A plain 25 mm steel pivot pin carries a rocking wheel arm and must neither creep out nor turn in its bores. The arm's bushes drag it round with up to 5 N m. The pin ends just outside a 10 mm steel lug, where it has a flat-bottomed slot across its top: 4.3 mm wide, starting 0.15 mm inside the lug's outer face, with its floor 8.5 mm above the pin's axis. The lug's face is 64 mm wide and reaches 97 mm above the axis. It has M6 threads 20 mm to each side of the axis and 20.5 mm above it. Wet floors are close by. Design the piece that locks the pin; 120 a year.

A flat plate standing in the slot stops both movements at once. It is 4 mm thick, so the 4.3 mm slot leaves the pin 0.3 mm of end play in all.

Its straight lower edge lies on the slot's floor. The floor is 18 mm wide, so the pin can only turn by levering the edge up at 9 mm from its axis: 5 N m makes 550 N there, little for two M6 screws. Their 6.6 mm holes let the fitter push the edge down onto the floor before tightening.

The plate is 60 x 24 mm, which leaves 10 mm from each hole's centre to the end and stays inside the lug's width. I cut it from S235 by laser and tumble it to take the burr off the working edge. Zinc plating keeps the wet off.

CAD program (FreeCAD, mm):

```python
"""Keeper. The origin is midway between its holes, 20.5 above the pin's axis, on the face that lies against the lug; y points up."""

import FreeCAD as App
import Part
from FreeCAD import Vector

CLEAR = {3: 3.4, 4: 4.5, 5: 5.5, 6: 6.6, 8: 9, 10: 11}  # clearance holes, ISO 273
KEEPER, KEEPER_T, KEEPER_HOLES = (60, 24), 4, 40


def pair(x, y):
    """A point and its twin half a turn round."""
    return [(-x, -y), (x, y)]


def holes(shape, d, places):
    """Round holes through the plate. A hole of a thread's own diameter is tapped."""
    return shape.cut([Part.makeCylinder(d / 2, KEEPER_T + 2, Vector(x, y, -1)) for x, y in places])


length, width = KEEPER
keeper = Part.makeBox(length, width, KEEPER_T, Vector(-length / 2, -width / 2, 0))
corners = [e for e in keeper.Edges if abs(e.CenterOfMass.z - KEEPER_T / 2) < 1e-6]
keeper = keeper.makeFillet(3, corners)
keeper = holes(keeper, CLEAR[6], pair(KEEPER_HOLES / 2, 0))

result = keeper
Part.show(result)
```
